- Carries two guide rollers, one at each end, on the lifting carriage of a 150 kg server lifter.
- Datum: middle of the axle.
- It passes through two 5 mm steel webs, reamed to 12 mm, whose outer faces are 13.5 mm from the datum.
- Each roller turns on a 6001 bearing (bore 12 mm, width 8 mm) that starts 16.5 mm from the datum, with a 3 mm spacer between it and the web.
- The whole runs inside a mast bore 56 mm wide, which it must not touch.
- Load: the overhung platform and server tip the carriage with 423 N m. Two axles 194 mm apart resist it, so each roller presses with 1.1 kN.
- Bearings and axle must come off for service.
- Two per lifter: 1,000 a year.

Each end is a short cantilever. From the middle of the web to the middle of the bearing is 9.5 mm, so 1.1 kN bends the axle with 10.4 N m. At 12 mm diameter that is 61 MPa, an easy load for C45 without hardening.

One plain diameter serves webs and bearings alike. It is ground to g6 after turning, 11.983 to 11.994 mm. That is a slip fit in the webs. In a bearing, whose bore may be 0.008 mm under size, it is at worst 0.002 mm tight, so a bearing comes off with a light pull and the axle then slides out by hand.

A circlip groove near each end, 1.1 mm wide and 11.5 mm in diameter, keeps everything in place. It starts 24.8 mm from the middle, 0.3 mm beyond the bearing, so that the stack is never pinched. It also lies outside the load, where the bending has died away.

The length is 54 mm, which leaves 1 mm to the mast on each side. The steel is blackened, as a plated layer would upset the fit.

The model, in CadQuery:

```python
"""Axle."""

import cadquery as cq

END_PLAY = 0.3
PIN_D = 12
EDGE = 0.5
GROOVE_W = 1.1
GROOVE_D = 11.5
WEB_X = 13.5
AXLE_L = 54
SEAT_D = PIN_D - 0.01
BEARING_W = 8
SPACER_L = 3
BEARING_X = WEB_X + SPACER_L
CLIP_X = BEARING_X + BEARING_W + END_PLAY


def turned(*profile):
    """A piece turned about z from its half section (r, z)."""
    return cq.Workplane("XZ").polyline(profile).close().revolve(360, (0, 0), (0, 1))


def groove(r, z):
    """Corners of a circlip's groove from z upward."""
    return [(r, z), (GROOVE_D / 2, z), (GROOVE_D / 2, z + GROOVE_W), (r, z + GROOVE_W)]


r, end = SEAT_D / 2, AXLE_L / 2
half = [*groove(r, CLIP_X), (r, end - EDGE), (r - EDGE, end), (0, end)]

result = turned(*[(x, -z) for x, z in reversed(half)], *half)
```
